- Left side of a toy villa's open porch, turning the rear corner towards the house. It helps to carry a roof terrace.
- Datum: the porch's outer front left corner on the base; x right, y back, z up, in mm.
- Base, 2 thick, on the table: slots 9.7 x 1.9 at x 1, y 19.5, 49, 78.5; one along x at x 13.75, y 94.
- Terrace floor, 2 thick, underside z 53: slots in the same four places; its top stays clear.
- Railing tabs, 8 wide, come 1 below the floor at x 0–2, y 34.25 and 63.75.
- Porch front: occupies y 0–2; notch 9.7 high x 2 deep in its left edge at z 26.
- House rear wall: its end is at x 24, outer face y 95.
- Load: 10 N from a flat hand on the terrace.
- 100,000 a year; flat-packed, few pieces, no glue, indoors.

The side and its rear return fold from one die-cut blank of 2 mm foam board, so the rear corner needs no joint.

Four feet and four top tabs, all 10 mm wide and 2 mm long, end flush in the base and the floor. At the front a 3 mm tab enters the porch front's open notch. That only lines the corner up; the floor holds it.

Three openings, 22 mm wide, leave posts of 6.5, 7.5 and 7.5 mm ahead of the rear corner. If these take the whole load, the stress is 10 / (21.5 x 2) = 0.23 MPa, near enough to the core's crushing stress of about 0.3 MPa to need a test.

Two recesses in the top edge, 9 mm wide and 1.5 mm deep, clear the railing's tabs by 0.5 mm. The return stops 0.5 mm short of the house's rear wall.

The part in FreeCAD (millimetres):

```python
"""Porch side."""

import FreeCAD as App
import Part
from FreeCAD import Vector
from math import ceil

T = 2
SLIT, HINGE, HINGE_PITCH = 0.1, 4, 20  # along the score a knife goes right through, between short hinges
FOLD_R = 2  # a score opens to a V; the machines fold no tighter than this inside radius
CORNER = FOLD_R + T
GAP = 0.5  # where an edge ends beside a piece that doesn't carry it
TAB = 10
SMALL_TAB = 8
FLUSH = T
STUB = T + 1
FLUSH_R, EDGE_R = 0.5, 1  # corners of flush tabs; of panes and plates
LIP = 4  # board left outside a slot
HOUSE_D = 66
ANNEX_W = 37
STOREY = 53
PORCH_X = -65
PORCH_Y = -29
PORCH_D = HOUSE_D - PORCH_Y
SIDE_PITCH, SIDE_OPENING = 29.5, 22
SIDE_BAYS = [19.5 + k * SIDE_PITCH for k in range(3)]
SILL, SHOULDER, LINTEL, BRACKET, BRACKET_R = 16.5, 44, 47.5, 4, 2
PIERCING, PIERCING_Z, PIERCING_PITCH = (6, 5.5), 8.5, 11
PORCH_TAB_Z = 26
RETURN_PIERCING = (9, 6)
REAR_RETURN, REAR_RETURN_POST, REAR_RETURN_OPENING = -PORCH_X - ANNEX_W - LIP - CORNER - GAP, 3, 13
SIDE_RAIL_FEET = [y + SIDE_PITCH / 2 for y in SIDE_BAYS[:2]]


def plates(places, width, height, radius, top_only=False):
    """Plates centred at the places, with all their corners rounded or only the top ones."""
    shapes = []
    for x, z in places:
        plate = Part.makeBox(width, T, height, Vector(x - width / 2, -T, z - height / 2))
        corners = [
            e
            for e in plate.Edges
            if abs(e.tangentAt(e.FirstParameter).y) > 0.5 and (not top_only or e.CenterOfMass.z > z)
        ]
        shapes.append(plate.makeFillet(radius, corners))
    return shapes


def tabs(places):
    """Flush tabs at foot and head, as strips that run the full height of the wall."""
    return plates([(x, STOREY / 2) for x in places], TAB, STOREY + 2 * FLUSH, FLUSH_R)


def cut_openings(wall, places, width):
    """Porch openings with a bracket in each top corner."""
    for z0, z1, w in ((SILL, SHOULDER, width), (SHOULDER, LINTEL, width - 2 * BRACKET)):
        centres = [(x, (z0 + z1) / 2) for x in places]
        wall = wall.cut(plates(centres, w, z1 - z0, BRACKET_R, top_only=True))
    return wall


# both walls are drawn along X, with their outer face on the XZ plane, then put in place
end = PORCH_D - CORNER

# side wall
side = Part.makeBox(end - T, T, STOREY, Vector(T, -T, 0))
side = side.fuse(tabs(SIDE_BAYS) + plates([(T, PORCH_TAB_Z)], 2 * STUB, TAB, STUB - T))
side = cut_openings(side, SIDE_BAYS, SIDE_OPENING)
piercings = [(y + s * PIERCING_PITCH / 2, PIERCING_Z) for y in SIDE_BAYS for s in (-1, 1)]
side = side.cut(plates(piercings, *PIERCING, EDGE_R))

# room in the wall's top for the side railing's tabs, which pass through the deck
relief_w, relief_d = SMALL_TAB + 2 * GAP, STUB - T + GAP
reliefs = [
    Part.makeBox(relief_w, T, 2 * relief_d, Vector(y - relief_w / 2, -T, STOREY - relief_d))
    for y in SIDE_RAIL_FEET
]
side = side.cut(reliefs)
side = side.rotated(Vector(0, 0, 0), Vector(0, 0, 1), 90)

# the short wall from the porch corner back to the house
middle = CORNER + REAR_RETURN_POST + REAR_RETURN_OPENING / 2
rear = Part.makeBox(REAR_RETURN, T, STOREY, Vector(CORNER, -T, 0))
rear = rear.fuse(tabs([CORNER + REAR_RETURN / 2]))
rear = cut_openings(rear, [middle], REAR_RETURN_OPENING)
rear = rear.cut(plates([(middle, PIERCING_Z)], *RETURN_PIERCING, EDGE_R))
rear = rear.translated(Vector(0, PORCH_D, 0))

# slit fold between the two walls
axis = Vector(CORNER, end, 0)
bend = (
    Part.makeCylinder(CORNER, STOREY, axis)
    .cut(Part.makeCylinder(FOLD_R, STOREY, axis))
    .common(Part.makeBox(CORNER, CORNER, STOREY, Vector(0, end, 0)))
)
count = ceil(STOREY / HINGE_PITCH)
step = (STOREY - HINGE) / count
for k in range(count):
    slit = Part.makeBox(CORNER + T, SLIT, step - HINGE, Vector(0, -SLIT / 2, 0))
    slit = slit.rotated(Vector(0, 0, 0), Vector(0, 0, 1), 135)
    bend = bend.cut(slit.translated(Vector(CORNER, end, k * step + HINGE)))

result = side.fuse([bend, rear]).removeSplitter()
Part.show(result)
```
